The top cup of a spinning parts basket needs a lid that lets fluid and warm air through.

It drops into a recess of Ø63.4 in the cup's rim and rests on a ledge whose bore is Ø61. In the middle a coil spring, Ø23.6 outside, presses on it with 10 N and needs solid metal all round. Woven gauze with 0.25 mm mesh, a disc of Ø60, will be spot-welded to the underside and must be backed at its edge. The spring's upper seat lies 12.5 above the ledge, and the spring needs nearly all of that. Inside the coil a hub comes down to 4.5 above the ledge.

It spins at up to 1,100 rpm, in fluid and then in air at 60 °C, and is lifted out by hand every run. Annual quantity: 200.

The gauze does the sieving; this disc only has to carry it, hold the spring and stay open. It is laser-cut from 0.61 mm stainless 304, the kind of steel that spot-welds readily to woven wire. It is tumbled, and passivated once the gauze is on.

At Ø63 it drops into the Ø63.4 recess with 0.2 a side and overlaps the ledge by 1. The thin sheet leaves nearly all the height to the spring.

Six round windows of Ø14 sit on radius 21. Their inner edges reach radius 14, so the spring, at 11.8, stands on whole metal. Their outer edges reach 28, which leaves a 2 mm ring under the gauze's edge for welding. Between windows 7 mm remain for more spots. The windows open 6 × 154 = 924 mm², about 30% of the disc.

The part in build123d (millimetres):

```python
"""Basket cover. Closes the top cup under the spring; gauze as fine as the cups' is spot-welded under its windows"""

import math
from build123d import *

def polar(radius, angle, centre=(0, 0)):
    return (centre[0] + radius * math.cos(math.radians(angle)), centre[1] + radius * math.sin(math.radians(angle)))


CUP_D = 63
FINE = 0.61
COVER_WINDOW = 14
COVER_WINDOWS = [polar(21, a) for a in range(0, 360, 60)]

with BuildPart() as cover:
    with BuildSketch():
        Circle(CUP_D / 2)
        with Locations(*COVER_WINDOWS):
            Circle(COVER_WINDOW / 2, mode=Mode.SUBTRACT)
    extrude(amount=FINE)

result = cover.part
```
